The front half of a robot's plastic skirt needs one fixing high up, on its centre line. This part reaches out to it from the steel frame. The origin is on the frame plate's front face, level with the fixing screw.

- The frame plate is solid from 28 below to 28 above the origin, but for a 24 mm hole round the origin. The part is welded to it.
- The skirt's inner face is 90 ahead at screw height, and leans back 8° as it rises.
- An M4 screw comes through the skirt from outside, square to its face. Its thread must be captive, since nobody can reach behind.
- Cables cross from 30 above the origin upward.
- A knee or suitcase pushes or pulls on the screw with 100 N.
- The skirt is slightly curved across, so contact should be narrow.
- One per robot, 1,000 a year.

With one fixing and one weld, a single folded strip will do: S235, 3 mm thick and 20 mm wide, cut by laser, bent once on the brake and powder coated with the frame.

The tab follows the skirt's 8° lean, so the screw pulls it flat. At 20 mm width the skirt's curve leaves hardly any gap behind it. A 5.4 mm hole takes a clinched M4 nut, which gives the captive thread.

The arm leaves the tab about 19 mm above the screw. That keeps the bend away from the nut, stays under the cables and lands on the solid part of the frame plate.

A push square to the leaning skirt passes 32 mm below the weld: 100 N × 32 mm = 3.2 N m on a section modulus of 30 mm³ gives 107 MPa, within S235.

The model, in build123d:

```python
"""Front stay. It reaches from the frame plate to the skirt's front half, which is screwed to its tab.
Drawn in the robot's coordinates, with z up and the front at -y: the brief's origin lies at (0, -124, 645)."""

import math
from bisect import bisect
from build123d import *

SIDES = (1, -1)
SHORT_PILLAR = 108
SKIRT = ((40, 278, -279, 280, 2.04, 2.04, 0), (85, 278, -279, 280, 2.04, 2.04, 0), (135, 269, -274, 268, 2.07, 2.04, 0), (220, 241, -262, 235, 2.2, 2.04, 0),
         (360, 204, -250, 185, 2.4, 2.04, 0), (500, 181, -236, 146, 2.55, 2.04, 0), (640, 164, -218, 118, 2.65, 2.1, 0), (800, 149, -192, 95, 2.65, 2.2, 0))
SKIRT_WALL = 3
SKIRT_DRAFT = 1.3
GLUE = 0.1
COVER_SCREW_Z = {-1: (645,), 1: (430, 745)}
STAY_W = 20
STAY_TAB = (-12, 20)
PLATE_T = 3
BOX_REAR = -232
OUTRIGGER_Y = BOX_REAR + SHORT_PILLAR


def row_at(rows, x):
    """The row at x, on a curve that passes through the given rows and never overshoots them."""
    rates = [[(v - u) / (b[0] - a[0]) for u, v in zip(a, b)] for a, b in zip(rows, rows[1:])]
    slopes = [rates[0], *([2 * p * q / (p + q) if p * q > 0 else 0 for p, q in zip(a, b)] for a, b in zip(rates, rates[1:])), rates[-1]]
    k = min(max(bisect([r[0] for r in rows], x) - 1, 0), len(rows) - 2)
    h = rows[k + 1][0] - rows[k][0]
    t = (x - rows[k][0]) / h
    return [(1 + 2 * t) * (1 - t) ** 2 * a + t * (1 - t) ** 2 * h * p + t * t * (3 - 2 * t) * b + t * t * (t - 1) * h * q for a, b, p, q in zip(rows[k], rows[k + 1], slopes[k], slopes[k + 1])]


def skin_at(rows, x, across, side, wall=0.0, draft=0.0):
    """Where a body's skin, or a wall under it, lies on that side of the widest line."""
    row, on = row_at(rows, x), row_at(rows, x + 0.1)
    half, low, high = (row[i] - way * wall * math.hypot(1, (on[i] - row[i]) / 0.1) for i, way in ((1, 1), (2, -1), (3, 1)))
    rise, n, under, over = (high if side > 0 else low) - row[6], row[5 if side > 0 else 4], 0, 1
    for _ in range(30):
        r = (under + over) / 2
        inside = (half - math.tan(math.radians(draft)) * abs(rise) * r) * (1 - r**n) ** (1 / n) > abs(across)
        under, over = (r, over) if inside else (under, r)
    return row[6] + rise * under


def pin(start, way, d, length, draft=0.0):
    """A round boss, well or hole from start along way, growing by its draft."""
    plane, far = Plane(start, z_dir=way), d / 2 + length * math.tan(math.radians(draft))
    return Solid.make_cone(d / 2, far, length, plane) if draft else Solid.make_cylinder(d / 2, length, plane)


CLINCH = {4: (5.4, 7.9, 2), 5: (6.4, 8.7, 2)}  # shank, body, height


def folded(plane, points, thick, radius, width):
    """A strip whose middle runs through points, with that inner radius at each bend."""
    points = [Vector(*at) for at in points]
    lefts = [Vector(0, 0, 1).cross(b - a).normalized() for a, b in zip(points, points[1:])]
    mitres = [(a + b) * (thick / 2 / (1 + a.dot(b))) for a, b in zip(lefts[:1] + lefts, lefts + lefts[-1:])]
    turns = [math.copysign(thick / 2, a.cross(b).Z) for a, b in zip(lefts, lefts[1:])]
    with BuildPart() as strip:
        with BuildSketch(plane):
            with BuildLine():
                for side in SIDES:
                    FilletPolyline(*[at + mitre * side for at, mitre in zip(points, mitres)], radius=[radius + thick / 2 - side * turn for turn in turns])
                for end in (0, -1):
                    Line(points[end] + mitres[end], points[end] - mitres[end])
            make_face()
        extrude(amount=width / 2, both=True)
    return strip.part


def in_tab(z, side, depth):
    """A place that deep in a stay's tab, whose edges lie on the skirt's inside."""
    return on_skirt(z, side, side * (skirt_y(STAY_W / 2, z, side, SKIRT_WALL) - skirt_y(0, z, side, SKIRT_WALL)) - SKIRT_WALL - GLUE / 2 - depth)


def tab_line(z, side, way):
    return [tuple((in_tab(z, side, PLATE_T / 2) * Pos(0, way * along)).position)[1:] for along in STAY_TAB]


def clinch_holes(side):
    return [in_tab(z, side, PLATE_T + 1) * pin((0, 0, 0), (0, 0, 1), CLINCH[4][0], PLATE_T + 2) for z in COVER_SCREW_Z[side]]


def skirt_y(x, z, side, wall=0.0):
    return skin_at(SKIRT, z, x, side, wall, SKIRT_DRAFT)


def on_skirt(z, side, out=0.0):
    """The place on the skirt's middle line, front or rear, with z pointing outward."""
    slope = (skirt_y(0, z + 5, side) - skirt_y(0, z - 5, side)) / 10
    return Plane((0, skirt_y(0, z, side), z), x_dir=(-side, 0, 0), z_dir=(0, side, -side * slope)).offset(out).location


tip, root = tab_line(*COVER_SCREW_Z[-1], -1, 1)
with BuildPart() as front_stay:
    add(folded(Plane.YZ, [tip, root, (OUTRIGGER_Y, root[1])], PLATE_T, PLATE_T, STAY_W))
    add(clinch_holes(-1), mode=Mode.SUBTRACT)

result = front_stay.part
```
